Under the lowest shelf of a delivery robot lies a floor that guests see and spilled drinks land on. The tower's electronics are below it. Datum: the robot's axis on the floor, front at -y.

- Four posts at (±105, ±95), tops at height 545.2, with M4 threads.
- A flat round hatch, 328 across, its underside at 548, screwed through this part into the posts. Its foam seal is a ring 306 to 326 across, 3 thick, to be squeezed to 2.
- Technicians need an opening of about 170 x 230 under the hatch.
- Outer covers: radius 286, top edge at 476 at the sides, rising towards front and rear.
- Wall linings at front and rear: their lower aprons end at height 552. The front one's back lies at y -175.3 across the middle; the rear one's curves with the wall, from y 242.1 at its foot to 244.4 at height 562. Water runs down them.
- Uprights of the tower's frame, 40 x 20, behind the linings at (±100, -190) and (0, 259).
- Spills must run off outside, never inwards.
- Wiped daily. 2,400 a year.

Water decides the shape. The middle is a raised seat at 548 for the hatch. Round it the surface steps down 2, which squeezes the 3 mm seal to 2, then falls another 1.3 towards the edge before it rounds off and slopes down to the outer covers. A spill so runs away from the seal.

At front and rear the deck turns up to 562, behind the aprons and 0.4 from them; at the front, its draft of 1 degree narrows this to 0.2 at the apron's foot. They overlap by 10, so water from the linings lands on the deck and not behind it.

Such a form, with blended corners and one even wall, suits injection moulding in ABS. The wall is 2.8, so the seat's underside lies at 545.2, right on the posts. Inside corners are rounded, for the melt and for the cloth.

The opening is 170 x 230 with tapered sides. The posts' holes are 5.5, which leaves play for shrinkage. The sprue enters beside the opening and is drilled out; the hatch covers that hole.

The model, in build123d:

```python
"""Deck."""

import math
from functools import cache
from build123d import *

WALL = 3
LINER_WALL = 2.8
SEAM = 0.6
COVER_HOLE = 5.5
COVE = 1.5
DOWN = (0, 0, -1)
SIDES = (-1, 1)
RING_TOP = 421
RING_R = 286
SHOULDER_Z, FLARE_Z, NECK_Z, TOWER_R = 476, 495, 665, 271
SHOULDER_DRAFT = 2.2  # the level edge of the bay rises both ways from the seam
COLUMN_Z, COLUMN_R, COLUMN_TOP, COLUMN_TOP_R, COLUMN_ROUND = 620, 279, 1183, 275, 28
BAY_FRONT, BAY_REAR, BAY_ROUND, BAY_REAR_ROUND, EDGE_Y = -204, 249, 120, 95, -208.5  # the shells' edges round the shelf bay
LINING_GAP, LINING_INSET = 0.2, 1
EDGE_LAND, LAND_Z, LAND_RUN_OUT = 1.2, 554, (36, 28)  # the rear column's shell and liner end in a square land
ROOF_Z = 1386
HEAD_ROUND = 78.5
ARC_Z = ROOF_Z - HEAD_ROUND
LINER_Y = -177
LINER_HALF = 148
LINER_ROOT = 170
DECK_Z, DECK_R, DECK_TOP_R, DECK_ROUND, DECK_WING_Z = 548, 284, 232, 50, 562
UPSTAND_OUT = 1.3
UPSTAND_DRAFT = 1
RIB_COVE = 3
DECK_SEAT_R, DECK_LIP, DECK_CROWN, DECK_GATE = 150, 2, 2, (125, 0)  # spills run off the crown; the hatch lies on a raised seat
HATCH_OPENING = (170, 230)
HATCH_Y = 8
HATCH_R = 164
GATE_HOLE = 6
SLEEVE_L = 3
REAR_FACE = BAY_REAR - SLEEVE_L


def four(x, y, cx=0, cy=0):
    """The corners of a rectangle of half sizes x and y."""
    return [(cx + i * x, cy + j * y) for j in SIDES for i in SIDES]


DECK_POSTS = four(105, 95)


def facing(y):
    """The upright plane at y, seen from the front: its x and y are the robot's x and z."""
    return Plane.XZ.offset(-y)


def level(z):
    return Plane.XY.offset(z)


def outline(plane, *corners):
    """A polygon of corners (u, v) or (u, v, radius)."""
    with BuildSketch(plane) as sketch:
        Polygon(*(c[:2] for c in corners), align=None)
        for u, v, radius in (c for c in corners if any(c[2:])):
            fillet(sketch.vertices().sort_by_distance((u, v, 0))[0], radius)
    return sketch.sketch


def circles(plane, points, d):
    with BuildSketch(plane) as sketch:
        with Locations(*points):
            Circle(d / 2)
    return sketch.sketch


def oblongs(plane, points, w, h, r=0, turn=0):
    """Rectangles with corners of radius r; slots if r is half of h."""
    with BuildSketch(plane) as sketch:
        with Locations(*points):
            if 2 * r >= h:
                SlotOverall(w, h, rotation=turn)
            elif r:
                RectangleRounded(w, h, r, rotation=turn)
            else:
                Rectangle(w, h, rotation=turn)
    return sketch.sketch


def turned(*corners):
    """The body of revolution about z of corners (r, z) or (r, z, radius)."""
    with BuildPart() as body:
        revolve(outline(Plane.XZ, *corners), Axis.Z)
    return body.part


def slab(x=(-700, 700), y=(-700, 700), z=(-300, 1700)):
    return Solid.make_box(x[1] - x[0], y[1] - y[0], z[1] - z[0], Plane((x[0], y[0], z[0])))


def between(a, b, z):
    """The radius at height z of the line from a to b, both (r, z)."""
    return a[0] + (b[0] - a[0]) * (z - a[1]) / (b[1] - a[1])


BOTTOM_PAST = 80  # how far a room runs on past an open end


@cache
def front_body(inset=0):
    """The skin of the shoulder and the front tower."""
    past = BOTTOM_PAST if inset else 0
    return turned((0, RING_TOP + SEAM - past), (RING_R - inset, RING_TOP + SEAM - past), (RING_R - inset, FLARE_Z, 300 - inset),
                  (TOWER_R - inset, NECK_Z, 400 + inset), (TOWER_R - inset, ARC_Z - SEAM + past), (0, ARC_Z - SEAM + past))


@cache
def rear_body(inset=0):
    """The skin of the shoulder and the rear column."""
    foot = RING_TOP + SEAM - (BOTTOM_PAST if inset else 0)
    return turned((0, foot), (RING_R - inset, foot), (RING_R - inset, FLARE_Z, 300 - inset), (COLUMN_R - inset, COLUMN_Z, 400 + inset),
                  (COLUMN_TOP_R - inset, COLUMN_TOP - inset, COLUMN_ROUND - inset), (0, COLUMN_TOP - inset))


@cache
def bay(inset=0):
    """The shelf bay, open to both sides, that is cut out of the skin."""
    top = ARC_Z + 2 * BOTTOM_PAST
    front = lambda z: between((BAY_FRONT, SHOULDER_Z + BAY_ROUND), (EDGE_Y, ARC_Z), z) + inset
    floor = lambda y: SHOULDER_Z + inset + abs(y) * math.tan(math.radians(SHOULDER_DRAFT))
    with BuildPart() as body:
        extrude(outline(Plane.YZ, (front(floor(BAY_FRONT)), floor(BAY_FRONT + inset), BAY_ROUND - inset), (0, floor(0)), (BAY_REAR - inset, floor(BAY_REAR - inset), BAY_REAR_ROUND - inset),
                        (BAY_REAR - inset, top), (front(top), top)), 400, both=True)
    return body.part


def rib_corners(inset, y):
    slope = (LINER_ROOT - LINER_HALF) / (LINER_Y - EDGE_Y)
    half = lambda at: LINER_HALF + (LINER_Y - at) * slope - inset * math.hypot(1, slope)
    top = LINER_Y - inset
    return [(half(y), y), (half(top), top, 12 - inset), (-half(top), top, 12 - inset), (-half(y), y)]


def cut_holes(points, d, plane=Plane.XY, depth=8):
    """The cutters of holes through a wall that lies on plane."""
    return extrude(circles(plane, points, d), depth, both=True, mode=Mode.PRIVATE)


@cache
def column_skin(inset=0, face=BAY_REAR):
    """The rear skin, its sides cut back so that it meets the plane at face in a land; the cut runs out in the bay's curve."""
    half = lambda r: math.sqrt((r - inset) ** 2 - (face + EDGE_LAND) ** 2)
    knee, (out, down) = half(between((RING_R, FLARE_Z), (COLUMN_R, COLUMN_Z), LAND_Z)), LAND_RUN_OUT
    side = outline(facing(face + WALL), (half(COLUMN_TOP_R), COLUMN_TOP), (half(COLUMN_R), COLUMN_Z, 200), (knee, LAND_Z, 50), (knee + out, LAND_Z - down), (knee + out, COLUMN_TOP))
    with BuildPart() as edges:
        extrude(side, 25, taper=2)
        mirror(about=Plane.YZ)
    return rear_body(inset) - edges.part


def dome(inset=0):
    slope = math.hypot(1, (DECK_R - DECK_TOP_R) / (DECK_Z - SHOULDER_Z))
    radius = lambda z: between((DECK_R, SHOULDER_Z), (DECK_TOP_R, DECK_Z), z) - inset * slope
    foot, seat, seat_r = SHOULDER_Z - 2, DECK_Z - inset, DECK_SEAT_R - inset / 2.4
    bed, rim = seat - DECK_LIP, seat - DECK_LIP - DECK_CROWN
    return turned((0, foot), (radius(foot), foot), (radius(rim), rim, DECK_ROUND - inset), (HATCH_R + 2, bed), (seat_r + DECK_LIP, bed), (seat_r, seat), (0, seat))


def hatch_opening():
    with BuildPart() as opening:
        extrude(oblongs(level(DECK_Z), [(0, HATCH_Y)], *HATCH_OPENING, 20), -2 * LINER_WALL, taper=-2)
    return opening.part


def upstand(inset=0):
    """Where the deck turns up round the front uprights."""
    with BuildPart() as body:
        extrude(outline(level(DECK_WING_Z), *rib_corners(inset - UPSTAND_OUT, EDGE_Y - 25 - inset)), DECK_WING_Z - SHOULDER_Z, dir=DOWN, taper=-UPSTAND_DRAFT)
    return body.part


@cache
def under_deck(inset=0):
    """All that lies under the deck's face: the bay's floor, the upstand and the dome, blended into each other."""
    with BuildPart() as body:
        add(slab((-350, 350), (-350, 350), (RING_TOP, DECK_WING_Z)))
        add(bay(LINING_GAP + LINER_WALL - inset), mode=Mode.SUBTRACT)
        add(upstand(inset))
        fillet(body.edges(Select.NEW).filter_by_position(Axis.Z, SHOULDER_Z, DECK_WING_Z - 1), RIB_COVE + inset)
        add(dome(inset))
        fillet(body.edges(Select.NEW), COVE + inset)
    return body.part


def deck_moulding():
    with BuildPart() as deck:
        for skin, half in ((front_body(LINING_INSET), (-350, 0)), (column_skin(LINING_INSET, REAR_FACE), (0, 350))):
            add(skin & slab(y=half, z=(SHOULDER_Z - 1, DECK_WING_Z)))
        add(under_deck(), mode=Mode.INTERSECT)
        add(under_deck(LINER_WALL), mode=Mode.SUBTRACT)
        add(cut_holes(DECK_POSTS, COVER_HOLE, level(DECK_Z)), mode=Mode.SUBTRACT)
        add(hatch_opening(), mode=Mode.SUBTRACT)
    return deck.part


with BuildPart() as deck:
    add(deck_moulding())
    add(cut_holes([DECK_GATE], GATE_HOLE, level(DECK_Z)), mode=Mode.SUBTRACT)

result = deck.part
```
